A wafer load port shows its state with nine lamps behind its dark grey front wall. Each lamp needs a lens to fill its hole.
- Hole: 16 mm in diameter through the front 4 mm of the wall, then 19 mm through the last 2 mm. The lens goes in from the rear.
- The lamps' board slides down behind the wall. Its face ends up 3.4 mm behind the wall's rear face, and the lamps stand in that gap.
- The lens must not come out forward, and no room air may pass round it.
- A lit lamp must be seen from the room; an unlit one should look dark.
- It is wiped with alcohol and water, at 15 to 30 °C.
- 3600 a year, from a machining shop that buys no injection tools.

The hole is stepped, so the lens is too. Its 15.9 mm stem fills the 16 mm bore with 0.05 mm all round. Behind it an 18 mm flange, 2 mm thick, overlaps the step by 1 mm on every side, so the lens cannot come out forward. Clear epoxy keeps it from being pushed back and closes the gap to room air.

The flange ends flush with the wall's rear face. That leaves the whole 3.4 mm to the lamps as their board slides past. In front the stem stands 1 mm proud, with a 0.8 mm chamfer.

I chose smoke-tinted polycarbonate: a lit lamp shines through it, and an unlit one stays dark. Every surface is round or flat, so the lens is turned from rod, parted off and polished. 3600 a year can be made that way without an injection tool.

CAD program (OpenSCAD, mm):

```openscad
// Lamp lens.

$fn = 96;

FRAME_SKIN = 6;
LAMP_D = 16;
LAMP_WALL = 4;
LAMP_WELL_D = 19;
SLIP = 0.05;

LENS_TOP = 1;
LENS_CHAMFER = 0.8;

lens_r = LAMP_D / 2 - SLIP;
flange_r = (LAMP_WELL_D - 1) / 2;

module lens() {
    rotate_extrude()
        polygon([
            [0, -FRAME_SKIN],
            [flange_r, -FRAME_SKIN],
            [flange_r, -LAMP_WALL],
            [lens_r, -LAMP_WALL],
            [lens_r, LENS_TOP - LENS_CHAMFER],
            [lens_r - LENS_CHAMFER, LENS_TOP],
            [0, LENS_TOP]
        ]);
}

lens();
```
